A welded instrument rack has four uprights, 40 mm square. Four identical members join them across its width, two at the top and two at the bottom: 120 a year. The uprights' inner faces are 737 apart. The rack reaches from 81.5 to 850 above the floor, and instruments fill 150 to 788, so a member may be up to 60 high. A bench top lies on the upper pair; it has M6 threads in its underside at 300 each side of the middle, and is screwed on from below. Count on 600 N at the middle of one member, from the bench's share and someone leaning on it. Plates for casters and posts for the instruments are welded to the members later.

Square tube matches the uprights and gives flat faces for all the welding. I saw 40 × 40 × 3 S235 tube to 737 and drill it in a jig; the whole rack is coated after welding.

With 600 N at mid-span and free ends, the moment is 110 N m. The section modulus, with the round corners, is about 4,860 mm³, so the stress is 23 MPa and the sag about 0.25 mm. Welded ends do better. At 40 high it leaves over 20 mm to the instruments above and below.

The bench screws must not crush the tube. At x ±300 a 6.6 mm hole goes through the upper wall, and an 11 mm hole through the lower one lets the head pass. The screw then bears on the upper wall alone, and a short one will do. The lower pair has the same holes, so that one part fits everywhere.

The part in FreeCAD (millimetres):

```python
"""Rack cross rail."""

import FreeCAD as App
import Part
from FreeCAD import Vector

CLEAR = {2.5: 2.9, 3: 3.4, 4: 4.5, 5: 5.5, 6: 6.6, 8: 9, 10: 11}
COUNTERBORE = {3: 6.5, 4: 8, 5: 10, 6: 11, 8: 15, 10: 18}
SKIN = 1.5
TESTER_W = 820
RACK_TUBE = 40
RACK_WALL = 3
RACK_TUBE_R = 4
RACK_X = TESTER_W / 2 - SKIN - RACK_TUBE / 2
WORKTOP_SCREW_XS = (-300, 300)


def rounded(length, width, height, radius):
    """Centred bar along X with round corners."""
    bar = Part.makeBox(length, width, height, Vector(-length / 2, -width / 2, -height / 2))
    corners = [e for e in bar.Edges if e.BoundBox.XLength > length / 2]
    return bar.makeFillet(radius, corners)


def box_tube(length, width, height, wall, radius):
    outside = rounded(length, width, height, radius)
    inside = rounded(length, width - 2 * wall, height - 2 * wall, radius - wall)
    return outside.cut(inside)


def make_rack_cross_rail():
    part = box_tube(2 * RACK_X - RACK_TUBE, RACK_TUBE, RACK_TUBE, RACK_WALL, RACK_TUBE_R)
    for x in WORKTOP_SCREW_XS:
        bottom = Vector(x, 0, -RACK_TUBE / 2)
        part = part.cut(Part.makeCylinder(CLEAR[6] / 2, RACK_TUBE, bottom))
        part = part.cut(Part.makeCylinder(COUNTERBORE[6] / 2, RACK_WALL, bottom))  # the screws bear on the upper wall
    return part


result = make_rack_cross_rail()
Part.show(result)
```
